Head of a turntable drive, carrying a plate on top or hanger bars below. Datum: spindle axis and its top face, 42.6 mm across.

- Spindle: spigot 13.98 × 2 high; three M8 × 20 screws on radius 15 at 60°, 180° and 300°, 14 mm deep; two 6 mm dowels on radius 14 at 120° and 240°, standing 5 high, with some error in radius.
- Plate: rests on a 3 mm pad, 100 across with a 50 bore; centred by an M8 screw into the spindle.
- Eight bars, 30 wide, every 45° against the underside. Each is clamped by a slot nut: M6 × 14 screw on radius 65 reaching 8 below the underside; 6 mm dowel on radius 85, sliding; spring 7.2 across and 4 long when shut, round the screw.
- Heads: M8 4.4 high, M6 3.3.
- Loads: 160 N at radius 500 per bar, up or down; 1,280 N axial; 98 Nm.

Bending beside each M6 screw governs the arms: 160 × 0.435 = 70 Nm. An arm 30 wide and 8 thick, less its hole, counterbore and spring pocket, has about 200 mm³, hence 350 MPa. S355 would be at yield, so I take quenched 450 HB plate, which yields near 1,200.

The eight-armed star is laser-cut. Its crotches are then milled to R5, because a rough laser edge in hard steel starts cracks. It is blackened, which leaves the temper alone.

Screw seats are sunk 2 mm, so the M8 heads stand 2.4 proud, lower than the 3 mm pad. Spring pockets are 7.5 across and 4 deep, so the slot nuts can shut. The dowel holes are 6.6.

The 14 mm recess alone centres the part. The drive dowels stand in radial slots, 6.02 wide and 7 long, so errors in their radius cannot fight the spigot. At 98 Nm each takes 3.5 kN. The middle hole is 8 H7.

The arms end in hooked heads with 12 mm mouths between them.

The model, in build123d:

```python
"""Flange. Quenched steel plate, milled smooth in the crotches. A turntable is centred in the middle hole, 8 H7, and drawn onto the pad by an M8 screw.
The spigot alone centres the flange; the dowels bear on the flanks of radial slots, so they take torque only."""

import math
from build123d import *

ARMS = 8
FLANGE_T = 8
ARM_W, HEAD_IN, HEAD_OUT, HOOK_TIP, HOOK_SIDE, MOUTH, BOSS_R, CROTCH_R = 30, 86, 92, 81, 23, 12, 12, 5
ARM_SCREW_R, ARM_PIN_R, ARM_BORE, SINK = 65, 85, 13.5, 2
CENTRE_SCREW_R, CENTRE_BORE = 15, 15
DRIVE_PIN_R = 14
DRIVE_SLOT_L, DRIVE_SLOT_W, DRIVE_SLOT_DEPTH = 7, 6.02, 5.5  # radial slots in the flange, 6 F7 wide, for dowels ISO 2338 6 m6
SPIGOT_D, SPIGOT_H, SPIGOT_ROOM = 14, 2, 0.5  # centres the flange on the spindle
LIFT_FITTED = 4
LIFT_POCKET = 7.5


def ring_of(radius, count, start=0):
    return [(radius * math.cos(a), radius * math.sin(a)) for a in (math.radians(start + k * 360 / count) for k in range(count))]


CENTRE_SCREWS = ring_of(CENTRE_SCREW_R, 3, 60)
DRIVE_PIN_ANGLES = (120, 240)  # between the screws
LEAD_IN = 0.5
CLEAR = {3: 3.4, 4: 4.5, 5: 5.5, 6: 6.6, 8: 9}
ON = (Align.CENTER, Align.CENTER, Align.MIN)
CUT = Mode.SUBTRACT


def flange_plan(crotch_r):
    """Eight arms with hooked heads, each with the hole for a slot nut's dowel; an arm points along +x."""
    half = math.pi / ARMS
    mouth = lambda u: (u, u * math.tan(half) - MOUTH / 2 / math.cos(half))
    side = [(0, ARM_W / 2), (HEAD_IN, ARM_W / 2), (HEAD_IN, HOOK_SIDE), (HOOK_TIP, HOOK_SIDE), mouth(HOOK_TIP), mouth(HEAD_OUT)]
    with BuildSketch() as arm:
        Polygon(*[(u, -v) for u, v in side], *side[::-1], align=None)
        with Locations((ARM_PIN_R, 0)):
            Circle(BOSS_R)
        fillet([v for v in arm.vertices() if abs(v.X - HEAD_OUT) < 0.1 and abs(v.Y) < BOSS_R], 5)
        fillet([v for v in arm.vertices() if v.X > 1 and abs(v.Y) > ARM_W / 2 - 0.1], 1.5)
    with BuildSketch() as plan:
        with PolarLocations(0, ARMS):
            add(arm.sketch)
        fillet([v for v in plan.vertices() if math.hypot(v.X, v.Y) < ARM_SCREW_R], crotch_r)
        with PolarLocations(ARM_PIN_R, ARMS):
            Circle(CLEAR[6] / 2, mode=CUT)
    return plan.sketch


with BuildPart() as flange:
    extrude(flange_plan(CROTCH_R), FLANGE_T)
    with Locations((0, 0, FLANGE_T)):
        CounterSinkHole(4, 4.5, FLANGE_T, 90)
        with Locations(*CENTRE_SCREWS):
            CounterBoreHole(CLEAR[8] / 2, CENTRE_BORE / 2, SINK, FLANGE_T)
        with PolarLocations(ARM_SCREW_R, ARMS):
            CounterBoreHole(CLEAR[6] / 2, ARM_BORE / 2, SINK, FLANGE_T)
    with PolarLocations(ARM_SCREW_R, ARMS):
        Cylinder(LIFT_POCKET / 2, LIFT_FITTED, align=ON, mode=CUT)
    Cylinder(SPIGOT_D / 2, SPIGOT_H + SPIGOT_ROOM, align=ON, mode=CUT)
    Cone(SPIGOT_D / 2 + LEAD_IN, SPIGOT_D / 2, LEAD_IN, align=ON, mode=CUT)
    with BuildSketch():
        with Locations(*[Rot(0, 0, angle) * Pos(DRIVE_PIN_R, 0) for angle in DRIVE_PIN_ANGLES]):
            SlotOverall(DRIVE_SLOT_L, DRIVE_SLOT_W)
    extrude(amount=DRIVE_SLOT_DEPTH, mode=CUT)

result = flange.part
```
